The pedestal of a welding robot is a hollow column between two plates. This part is the front half of that column.

Datum: the foot plate's upper face and the column's upright axis.

- Foot plate below at 0 and top plate above at 456 mm; both joints are permanent.
- The rear half meets it in the upright plane through the axis and is joined to it for good along both edges. It is 212 mm across outside.
- A 40 mm thick access frame, 124 wide and 112 high, is fixed for good to the front face. Its opening is 90 wide and 70 high, centred 378 mm up, and must stay clear for a hand with a spanner.
- The top plate's M16 threads go right through it at ±120 mm both ways and must stay clear.
- Worst load: a blow on the robot's stop twists the whole column with 4.9 kN m.
- Indoor workshop, spatter and dust.
- 300 a year.

The column has to be stiff in torsion and cheap to join to flat plates, so I make it a closed box of 6 mm S235 sheet. Eight bends in one piece would close round the brake's punch. Two halves with four 45° bends each come off freely, and leave two straight welds.

With 39,600 mm² enclosed, 4.9 kN m gives a shear of 4.9×10⁶ / (2 × 39,600 × 6) = 10 MPa in the plain wall. At the window the thick welded frame has to carry that shear across.

The shell is 456 mm high and 212 mm wide, so its sides stay inside the M16 threads at 120 mm. The edges stop 0.05 mm short of the middle plane, which leaves a 0.1 mm joint between the halves. The bends have an inner radius of 8 mm. The 90 × 70 mm window is cut in the flat with 8 mm corners, in the same laser run as the outline. Paint follows once the pedestal is welded.

CAD program (build123d, mm):

```python
"""Front shell."""

import math
from build123d import *

def mirrored(circles):
    """The right half of an outline, from the bottom up, closed by its mirror image."""
    return circles + [(-u, v, r) for u, v, r in circles[::-1] if u]


PEDESTAL_H = 500  # the elbow clears the floor with axis 2 at its end
TOP_PLATE_T = 25
FOOT_PLATE_T = 20
COLUMN, COLUMN_CHAMFER, COLUMN_T, COLUMN_R, COLUMN_GAP = 212, 39, 6, 8, 0.1
TOP_PLATE_SKIM = 1  # the four seats of the base are faced after welding
TOP_PLATE_Z = TOP_PLATE_SKIM - TOP_PLATE_T
COLUMN_H = PEDESTAL_H + TOP_PLATE_Z - FOOT_PLATE_T
ACCESS_WINDOW = (90, 70)
ACCESS_Z = -102


def point(axis, level, spot=(0, 0)):
    u, v = spot
    return Vector({"X": (level, u, v), "Y": (u, level, v), "Z": (u, v, level)}[axis])


def tangents(circles, inset=0):
    """For each circle of a chain: where the outline meets it, its arc's middle, and where it leaves."""
    normals = [math.atan2(b[1] - a[1], b[0] - a[0]) - math.acos(max(-1, min(1, (a[2] - b[2]) / math.dist(a[:2], b[:2])))) for a, b in zip(circles, circles[1:] + circles[:1])]
    arcs = []
    for (u, v, r), start, end in zip(circles, normals[-1:] + normals, normals):
        turn = (end - start) % math.tau if r > 0 else -((start - end) % math.tau)
        arcs.append([(u + (r - inset) * math.cos(t), v + (r - inset) * math.sin(t)) for t in (start, start + turn / 2, end)])
    return arcs


def outline(circles, axis="Z", level=0, inset=0):
    """The face inside a chain of circles joined by their tangents."""
    arcs = [[point(axis, level, p) for p in arc] for arc in tangents(circles, inset)]
    edges = [Edge.make_three_point_arc(*arc) for arc in arcs] + [Edge.make_line(a[2], b[0]) for a, b in zip(arcs, arcs[1:] + arcs[:1]) if (a[2] - b[0]).length > 1e-4]
    return Face(Wire(edges))


def column_corners():
    """The eight bends of the column, as circles of its outside."""
    r = COLUMN_R + COLUMN_T
    a, b = COLUMN / 2 - r, COLUMN / 2 - COLUMN_CHAMFER - r * math.tan(math.pi / 8)
    return mirrored([(b, -a, r), (a, -b, r), (a, b, r), (b, a, r)])


def column_half():
    with BuildPart() as shell:
        with BuildSketch():
            add(outline(column_corners()))
            add(outline(column_corners(), inset=COLUMN_T), mode=Mode.SUBTRACT)
            split(bisect_by=Plane.XZ.offset(COLUMN_GAP / 2))
        extrude(amount=COLUMN_H)
    return shell.part


with BuildPart() as shell:
    add(column_half())
    with BuildSketch(Plane.XZ):
        with Locations((0, COLUMN_H - TOP_PLATE_Z + ACCESS_Z)):
            RectangleRounded(*ACCESS_WINDOW, 8)
    extrude(amount=COLUMN, mode=Mode.SUBTRACT)

result = shell.part
```
